A free-standing wardrobe of about 100 kg rests on four turned mahogany feet, and this visible piece joins two of them along the front or the back. The feet have square 46 mm blocks with centres 1,160 mm apart; each block has a mortise facing its partner, open at the top, 10.2 mm wide and 42 mm deep, which takes 20 mm of length with square ends. A mahogany cap of 70 x 10 mm is glued along the top, and the wardrobe's partition brings about 250 N down at mid-span; 300 are needed a year, for heated rooms.

The piece shows between mahogany feet, so it is mahogany too, with the grain along its length, sawn and routed.

It is 1,114 mm long between shoulders, which is the gap between the blocks. A 20 mm tenon at each end makes 1,154 mm overall. The tenons are 10 mm thick, for 0.2 mm of glue room, and keep the full 42 mm height, so no shoulder has to be cut above or below them.

The body is 22 mm thick, which gives a 6 mm shoulder on each face to hide the mortise. At mid-span the stress is 250 × 1,114 / 4 / 6,468 = 11 MPa, low for mahogany. Alone the rail would sag about 6 mm; with the cap glued on, about 2 mm.

The model, in CadQuery:

```python
"""Long base rail."""

import cadquery as cq

BASE_W = 1212
CAP_LIP = 3
BLOCK = 46
APRON_H = 42
APRON_T = 22
APRON_TENON, APRON_TENON_T = 20, 10
FOOT_IN = CAP_LIP + BLOCK / 2
FOOT_X = BASE_W / 2 - FOOT_IN

span = 2 * FOOT_X

rail = cq.Workplane("XY").rect(span - BLOCK, APRON_T).extrude(-APRON_H)
tenons = (
    cq.Workplane("XY")
    .rect(span - BLOCK + 2 * APRON_TENON, APRON_TENON_T)
    .extrude(-APRON_H)
)

result = rail.union(tenons)
```
